Along each upper edge of a rover's hull, a 3 mm deck meets 2 mm side walls, and this part joins them. The deck must come off for service. With y to the rear, the straight inner wall runs from y = -270, where the nose turns in, to the tail's inner face at y = 598. M4 screws come from the side and from above at y = -240, -175, -120, 110, 340 and 560, each 17 mm from the inner corner; some of the upper ones are the studs of antennas. They enter by up to 6 mm, and no joint is pulled with more than 100 N. A cross piece at the tail begins 36 mm from the side wall. Make four a year, alike for left and right.

Sheet 2 mm thick gives an M4 fewer than three turns of thread, so the walls can't hold the screws themselves. A standard 30 × 30 × 4 aluminium angle gives almost six turns in each leg, far more than 100 N needs, and leaves 6 mm to the cross piece at the tail.

I saw it to 860 mm, from y = -265 to 595. It then ends 5 mm before the nose turns in and 3 mm short of the tail, so saw tolerance does no harm.

Both legs are drilled and tapped at the same six stations, 17 mm from the heel. The screws of the two legs don't meet, because they enter by 6 mm at most and their axes cross 17 mm in. With equal legs and equal holes, one part serves both sides.

The part in FreeCAD (millimetres):

```python
"""Top rail. Its z is the hull's y, and its heel lies on the z axis."""

import FreeCAD as App
import Part
from FreeCAD import Vector

RAIL, RAIL_T, RAIL_LINE = 30, 4, 17  # aluminium angle
TOP_RAIL, TOP_STATIONS = (-265, 595), (-240, -175, -120, 110, 340, 560)


def outline(*corners, z=0):
    """A face through corners (x, y), at height z."""
    points = [Vector(x, y, z) for x, y in corners]
    return Part.Face(Part.makePolygon(points + points[:1]))


def drilled(places, d, depth):
    return [Part.makeCylinder(d / 2, depth, point, way) for point, way in places]


def rail_holes(stations):
    return [(Vector(RAIL_LINE, 0, z), Vector(0, 1, 0)) for z in stations] + [(Vector(0, RAIL_LINE, z), Vector(1, 0, 0)) for z in stations]


ends = TOP_RAIL
stations = TOP_STATIONS

section = outline((0, 0), (RAIL, 0), (RAIL, RAIL_T), (RAIL_T, RAIL_T), (RAIL_T, RAIL), (0, RAIL), z=ends[0])
rail = section.extrude(Vector(0, 0, ends[1] - ends[0]))
rail = rail.cut(drilled(rail_holes(stations), 4, RAIL_T))

result = rail
Part.show(result)
```
